A relief valve for transformers has two nested springs between its moving disc and its fixed cover. Design the part that locates them, one at each end and the same for both: 6,000 a year for 3,000 valves.

Radii are from the valve's axis. Disc and cover each have a flat face with a recess 3 mm deep in the middle, whose side slopes from about 62.5 to 67.5 mm radius.

The outer spring, 165 mm outside and of 12.5 mm wire, stands on the flat. The inner one, 118 mm outside, stands on the floor of the recess. Neither may wander sideways by more than 5 mm.

At full throw the two flats are 72.5 mm apart, and the outer spring closes solid at 68.8 mm. It then presses with 20 N/mm x 103.5 mm = 2.07 kN.

The valve stands outdoors at -40 to 80 °C. Water must not collect and freeze round the outer spring's foot.

Height decides the thickness. Two seats share 72.5 - 68.8 = 3.7 mm, so 1.5 mm sheet leaves 0.7 mm before the spring closes, while 2 mm sheet would make it close early.

Thin sheet is enough because the flat lies fully on disc or cover and is only squeezed: 2,070 N over the spring's ring of 5,990 mm² is 0.35 MPa. Aluminium 5052-H32 forms well and resists weather. A laser-cut blank is pressed in one draw, then pierced.

A conical step drops into the recess and centres the seat with 0.2 to 0.5 mm of play. The hole, 121 mm across, surrounds the inner spring with 1.5 mm to spare. The outer wall rises 9.25 mm above the floor, past the middle of the 12.5 mm wire, so the coil cannot ride over it. It stands 3.75 mm outside the spring, which keeps the coil off the bend.

At the lower end the seat is a tray, so three 12 mm notches cut through the wall and the floor's edge and drain it.

The model, in FreeCAD:

```python
"""Spring seat, drawn as it lies under the cover: step up, wall down. The origin is on the valve's axis, in the middle of the flat's thickness."""

import math

import FreeCAD as App
import Part
from FreeCAD import Vector

SEAT_T, SEAT_RI, SEAT_RO, SEAT_H, SEAT_DRAIN_D = 1.5, 60.5, 87, 10, 12  # shallow rings under the outer spring and round the inner, notched to drain
STEP_RI, STEP_RO, STEP_H = 63, 68, 3  # the recess's side in disc and cover, at the middle of their sheet; the seat's step is 1 mm smaller in radius
SEAT_FORM = ([(SEAT_RI, STEP_H), (STEP_RI - 1, STEP_H), (STEP_RO - 1, 0), (SEAT_RO, 0), (SEAT_RO, -SEAT_H)], SEAT_T, 3.75)


def skin(line, offset, radius):
    """One side of the sheet: the line with its corners rounded, moved to its left by offset."""
    def left(direction):
        return Vector(-direction.z, 0, direction.x).normalize() * offset

    points = [Vector(x, 0, z) for x, z in line]
    edges = []
    start = points[0] + left(points[1] - points[0])
    for before, corner, after in zip(points, points[1:], points[2:]):
        u = (corner - before).normalize()
        v = (after - corner).normalize()
        half = u.getAngle(v) / 2
        setback = radius * math.tan(half)
        inward = (v - u).normalize()
        a = corner - u * setback + left(u)
        m = corner + inward * (radius / math.cos(half) - radius) + left(u + v)
        b = corner + v * setback + left(v)
        edges += [Part.LineSegment(start, a).toShape(), Part.Arc(a, m, b).toShape()]
        start = b
    end = points[-1] + left(points[-1] - points[-2])
    edges.append(Part.LineSegment(start, end).toShape())
    return edges, points[0] + left(points[1] - points[0]), end


def pressing(line, thickness, radius):
    top, top_start, top_end = skin(line, thickness / 2, radius)
    bottom, bottom_start, bottom_end = skin(line, -thickness / 2, radius)
    outline = top + [Part.LineSegment(top_end, bottom_end).toShape()]
    outline += bottom[::-1] + [Part.LineSegment(bottom_start, top_start).toShape()]
    return Part.Face(Part.Wire(outline)).revolve(Vector(0, 0, 0), Vector(0, 0, 1), 360)


seat = pressing(*SEAT_FORM)
drain = Part.makeCylinder(SEAT_DRAIN_D / 2, 2 * SEAT_H, Vector(SEAT_RO, 0, -SEAT_H - 1))
seat = seat.cut([drain.rotated(Vector(0, 0, 0), Vector(0, 0, 1), i * 120) for i in range(3)])

result = seat
Part.show(result)
```
